Between the greased reducer and the dry motor of a robot joint sits a partition that also carries the motor shaft's front bearing. Yearly need: 800. All depths are from the reducer's rear face, positive toward the motor.

- Reducer: recess 120 mm in diameter, 4.5 deep; eight M5 threads on a 136 circle, starting at 22.5°. The wave generator ends at −5.
- Shaft seal 40 × 47 × 4, from −4 to 0.
- Bearing 40 × 52 × 7, from 1 to 8, bonded in.
- Motor sleeve: meets this part at 6, bore 115.05; its 5 mm flange takes the same eight screws.
- The winding starts at 9.5 and must not be touched.
- The assembly passes a 148 mm bore.
- The shaft must run true to both the reducer and the stator. Motor torque peaks at 12.5 N m.

The load is small; what counts is that four diameters agree. A turned 6061-T6 disc does that in two chuckings, and the screw holes are drilled afterwards.

A 120 mm pilot, 4 deep, enters the reducer with 0.02 mm of clearance. On the other side a 115 mm spigot, 2 deep, centres the motor sleeve. The bearing seat is 52.02 mm, enough for a thin bond without losing centre.

Seal and bearing sit back to back with a lip 1 mm thick and 45 mm in bore between them, which gives each a shoulder. The hub therefore ends at 8, leaving 1.5 mm to the winding, and the front ends 1 mm short of the wave generator.

The rim is 146 mm across and 6 thick. Eight 5.5 mm clearance holes let one ring of screws clamp sleeve, flange and reducer together, so the flange needs no fastening of its own.

The part in CadQuery (millimetres):

```python
"""Large front flange. z = 0 is the reducer's seat in the housing; the reducer's rear face, from which the brief counts, is at z = 42, and z points toward the motor."""

import math
import cadquery as cq

BOND = 0.05  # gap of a bonded seat, on the diameter
TRUE_FIT = 0.02  # of the pilots and seats that centre the wave generator and the encoder rings
LEAD_IN = 0.5  # chamfer of bores and spigots
CLEAR = {3: 3.4, 4: 4.5, 5: 5.5, 6: 6.6, 8: 9, 10: 11, 12: 13.5}
BEARING, SEAL, LIP = 52, 47, 45
SEAL_WIDE = 4
FRONT_RIM, FRONT_THICK = 6, 8  # front flange at its rim and its hub
GEAR_BODY, GEAR_DEPTH, GEAR_RECESS = 148, 42, 120
REAR_CIRCLE, REAR_M, REAR_COUNT = 136, 5, 8
MOTOR_D = 115

PLATE_D = GEAR_BODY - 2
SLEEVE = GEAR_DEPTH + FRONT_RIM


def corners(points):
    """A closed outline. A third number chamfers that corner."""
    out = []
    for k, p in enumerate(points):
        if len(p) == 3:
            for q in (points[k - 1], points[(k + 1) % len(points)]):
                t = p[2] / math.dist(p[:2], q[:2])
                out.append((p[0] + (q[0] - p[0]) * t, p[1] + (q[1] - p[1]) * t))
        else:
            out.append(p)
    return out


def front_flange_outline():
    z = GEAR_DEPTH
    pilot, spigot = (GEAR_RECESS - TRUE_FIT) / 2, (MOTOR_D + BOND - TRUE_FIT) / 2
    seat = (BEARING + TRUE_FIT) / 2
    return [(SEAL / 2, z - SEAL_WIDE, LEAD_IN), (pilot, z - SEAL_WIDE, LEAD_IN), (pilot, z), (PLATE_D / 2, z, LEAD_IN), (PLATE_D / 2, SLEEVE, LEAD_IN),
            (spigot, SLEEVE), (spigot, z + FRONT_THICK, LEAD_IN), (seat, z + FRONT_THICK, LEAD_IN),
            (seat, z + 1), (LIP / 2, z + 1), (LIP / 2, z), (SEAL / 2, z)]


flange = (
    cq.Workplane("XZ")
    .polyline(corners(front_flange_outline()))
    .close()
    .revolve(360, (0, 0), (0, 1))
)

result = (
    flange.copyWorkplane(cq.Workplane("XY", origin=(0, 0, SLEEVE)))
    .polarArray(REAR_CIRCLE / 2, 180 / REAR_COUNT, 360, REAR_COUNT)
    .hole(CLEAR[REAR_M], FRONT_RIM)
)
```
